An uncrewed boat carries its electronics in a sealed box on a tower. Design the floor of that box. Two boats are built a year.

Datum: centreline and front edge; x across, y aft, in mm.

- Walls 5 thick are cemented on top. Their outer faces lie at x ±135 from y 0 to 115, then at x ±195 to y 460.
- Eight M5 tie rods pass at (±68, 14), (±181, 180), (±181, 385) and (±70, 446). Each stands in an acrylic sleeve, 12 outside and 6 inside, which is cemented to the floor and keeps water on the rod out of the box.
- A metal chassis, 344 × 284 and centred on (0, 279), sits above on a soft gasket. Its M5 bolts are at x 0 and ±163, y 147, 279 and 411, with none in the centre.
- Heat sinks and screw heads under the chassis fill x −146 to 152, y 161 to 398, and must reach the open air.
- A 5 mm metal plate supports the floor, except under the heat sinks and at an opening 250 wide from y 30 to 130. Only receivers under 100 g stand over that opening.
- Salt spray, sun, air to 35 °C.

The floor has to bond to the walls and seal against the chassis, but it carries little, because the plate below supports it. I laser-cut it from 5 mm cast acrylic, the same material as the walls, so that acrylic cement joins them. The laser leaves stress in the edges, where cement would craze them, so the floor is annealed at 80 °C before it is cemented. The outline follows the walls' outer faces, and they stand fully on it.

The window is 306 × 240 with 6 mm corners. It clears the heat sinks and screw heads by at least 1 mm, and leaves a gasket land 19 mm wide at the sides and 22 mm at the ends. A larger window would eat into the land that holds the bolts.

All sixteen holes are 5.5 mm for M5. The cemented walls need no fastener holes. Everything is cut in one flat operation, so window and bolt holes keep their places relative to each other.

The model, in FreeCAD:

```python
"""Box floor. Its front edge, y 0 in the brief, lies at y 650 here; its underside is at z 0."""

import FreeCAD as App
import Part
from FreeCAD import Vector

half = 10
panel = 5
m5 = 5.5
front_y = 660
rear_y = 1100
box_front = front_y - half
box_shoulder = 765
box_rear = rear_y + half
nose_half = 135
box_half = 195
tie_rods = [(s * x, y) for x, y in ((68, 664), (181, 830), (181, 1035), (70, box_rear - 14)) for s in (-1, 1)]
chassis_y = 929
chassis_window = (306, 240)
chassis_bolts = [(x, chassis_y + y) for x in (-163, 0, 163) for y in (-132, 0, 132) if x or y]


def holes(d, places):
    """Round holes through the panel."""
    return [Part.makeCylinder(d / 2, panel, Vector(x, y, 0)) for x, y in places]


def box_outline(grow=0):
    side = [(nose_half + grow, box_front - grow), (nose_half + grow, box_shoulder - grow), (box_half + grow, box_shoulder - grow), (box_half + grow, box_rear + grow)]
    return side + [(-x, y) for x, y in side[::-1]]


def floor_window():
    """The opening under the chassis."""
    width, depth = chassis_window
    window = Part.makeBox(width, depth, panel, Vector(-width / 2, chassis_y - depth / 2, 0))
    corners = [e for e in window.Edges if e.BoundBox.ZLength > panel / 2]
    return window.makeFillet(6, corners)


points = [Vector(x, y, 0) for x, y in box_outline()]
outline = Part.makePolygon(points + points[:1])
floor = Part.Face(outline).extrude(Vector(0, 0, panel))

result = floor.cut([floor_window()] + holes(m5, tie_rods + chassis_bolts))
Part.show(result)
```
